When the right hip drive of an exoskeleton moves the wearer's thigh, the force goes through a padded cuff. Your part is the cuff's stiff core, 50 a year. Datum: centre of the thigh at the cuff's mid-height; x towards the wearer's left, y back, z up.

A bracket 24 wide bears on the back of the core at y 80, from z −48 to 14. It has M4 threads at x ±6.5, z −6 and −40. Inside lie 10 mm of foam, with a 9.5 mm hole over each screw, and then the thigh, roughly 134 mm across. Outside, 2 mm of leather is glued on; it leaves the bracket's seat free and stands 2 mm past the core's edges. The wearer steps in from the front and from the inner side, and a strap closes the gap. At peak torque the thigh presses back with 465 N. Skin and clothing must meet no hard edge or screw.

The core must hold the thigh from outside and behind yet stay open where the leg comes in. I wrap it through 180°, from the outer front round the back to the inner rear.

It is 3 mm 5052, cut by laser and bent, then drilled and anodised. Five flats stand 80 mm from the centre, with 48 mm bends between them. A plain half-cylinder would touch the bracket along one line only. Here the back flat is 26 mm wide and seats all 24 mm of it.

At 106 mm height the load is mild: half of 465 N, some 28 mm beyond the bracket, gives 6,500 / 159 = 41 MPa.

Four holes are countersunk from inside, so the screw heads lie flush with the metal, 10 mm down the foam's holes. The corners are rounded 18 mm, because the ends of the wrap are what a thigh would feel first.

The model, in build123d:

```python
"""Right cuff shell."""

import math
from collections import namedtuple
from build123d import *

UP, DOWN = (Align.CENTER, Align.CENTER, Align.MIN), (Align.CENTER, Align.CENTER, Align.MAX)
PX = (1, 0, 0)
PY = (0, 1, 0)
NY = (0, -1, 0)
PZ = (0, 0, 1)


def at(x, y, z, way=PZ):
    """The place of a screw or hole: its z looks out of the work."""
    return Plane((x, y, z), x_dir=PY if abs(way[0]) > 0.99 else PX if way[0] == 0 else None, z_dir=way).location


def polar(radius, angle):
    return radius * math.cos(math.radians(angle)), radius * math.sin(math.radians(angle))


Thread = namedtuple("Thread", "pitch drill clear head high key")
THREAD = {2: Thread(0.4, 1.6, 2.4, 3.8, 2, 1.5), 2.5: Thread(0.45, 2.05, 2.9, 4.5, 2.5, 2), 3: Thread(0.5, 2.5, 3.4, 5.5, 3, 2.5), 4: Thread(0.7, 3.3, 4.5, 7, 4, 3),
          5: Thread(0.8, 4.2, 5.5, 8.5, 5, 4), 6: Thread(1, 5, 6.6, 10, 6, 5)}
SUNK = 2.24  # ISO 10642: head over thread
Band = namedtuple("Band", "sides radii start end thick")
COVER_T = 2
SHELL_T = 3
CUFF_R = 82
CUFF_H = 110
CUFF = Band([(a, CUFF_R) for a in (-45, 0, 45, 90, 135)], [50] * 4, -10, 10, COVER_T)
CUFF_PLATE_END = -48
CUFF_SCREWS = [at(x, CUFF_R - COVER_T - SHELL_T, z, NY) for x in (-6.5, 6.5) for z in (-6, CUFF_PLATE_END + 8)]


def rod(d, z, places=(Location(),), mode=Mode.ADD):
    with Locations(*places), Locations((0, 0, min(z))):
        Cylinder(d / 2, abs(z[1] - z[0]), align=UP, mode=mode)


def drill(places, d, depth=60, above=0):
    rod(d, (-depth, above), places, Mode.SUBTRACT)


def countersink(places, d, top, start=0):
    with Locations(*places), Locations((0, 0, -start)):
        Cone(d / 2, top / 2, (top - d) / 2, align=DOWN, mode=Mode.SUBTRACT)


def inside(band, depth, thick, **changes):
    """The layer that lies depth under a band's outer face."""
    turns = [b[0] - a[0] for a, b in zip(band.sides, band.sides[1:])]
    return band._replace(sides=[(a, d - depth) for a, d in band.sides], radii=[r - math.copysign(depth, t) for r, t in zip(band.radii, turns)], thick=thick, **changes)


Leg = namedtuple("Leg", "start normal length radius turn")


def along(leg, share):
    """The point and the normal's direction at this share of a leg."""
    if not leg.turn:
        return leg.start + Vector(polar(leg.length * share, leg.normal + 90)), leg.normal
    radius, normal = math.copysign(leg.radius, leg.turn), leg.normal + leg.turn * share
    return leg.start - Vector(polar(radius, leg.normal)) + Vector(polar(radius, normal)), normal


def legs(band):
    """The flats and bends of a band's middle surface, in turn."""
    middle = inside(band, band.thick / 2, 0)
    normal, distance = middle.sides[0]
    here, found = Vector(polar(distance, normal)) + Vector(polar(band.start, normal + 90)), []
    for (following, distance), radius in zip(middle.sides[1:], middle.radii):
        turn = following - normal
        to_corner = (distance - here.dot(Vector(polar(1, following)))) / math.sin(math.radians(turn))
        found.append(Leg(here, normal, to_corner - radius * math.tan(math.radians(abs(turn) / 2)), 0, 0))
        found.append(Leg(along(found[-1], 1)[0], normal, radius * math.radians(abs(turn)), radius, turn))
        here, normal = along(found[-1], 1)
    return found + [Leg(here, normal, band.end - here.dot(Vector(polar(1, normal + 90))), 0, 0)]


def band_section(band, z=0):
    def face(leg, share, side):
        point, normal = along(leg, share)
        return point + Vector(polar(side * band.thick / 2, normal))

    run = legs(band)
    with BuildSketch(Plane.XY.offset(z)) as sketch:
        with BuildLine():
            for leg, side in ((leg, side) for leg in run for side in (1, -1)):
                if leg.turn:
                    ThreePointArc(*[face(leg, share, side) for share in (0, 0.5, 1)])
                else:
                    Line(face(leg, 0, side), face(leg, 1, side))
            Line(face(run[0], 0, 1), face(run[0], 0, -1))
            Line(face(run[-1], 1, 1), face(run[-1], 1, -1))
        make_face()
    return sketch.sketch


def corners_of(piece, band, ends=(0, -1)):
    """The short edges at the corners of a band's ends."""
    run = legs(band)
    tips = [along(run[end], -end)[0] for end in ends]
    return [e for e in piece.edges() if abs(e.length - band.thick) < 0.01 and any(math.hypot(e.center().X - t.X, e.center().Y - t.Y) < 0.01 for t in tips)]


def level_band(band, width, corner=0, holes=(), hole_d=0):
    with BuildPart() as piece:
        extrude(band_section(band, -width / 2), width)
        if corner:
            fillet(corners_of(piece, band), corner)
        if holes:
            drill(holes, hole_d, 15, 15)
    return piece.part


CUFF_SHELL = inside(CUFF, COVER_T, SHELL_T, start=-8, end=8)


def pad_shell(band, width, corner, screws):
    """The screws' heads lie sunk on the wearer's side."""
    with BuildPart() as shell:
        add(level_band(band, width, corner, screws, THREAD[4].clear))
        countersink(screws, 4, 4 * SUNK)
    return shell.part


def make_left_cuff_shell():
    return pad_shell(CUFF_SHELL, CUFF_H - 4, 18, CUFF_SCREWS)


piece = make_left_cuff_shell()

with BuildPart() as twin:
    add(piece)
    mirror(about=Plane.YZ, mode=Mode.REPLACE)

result = twin.part
```
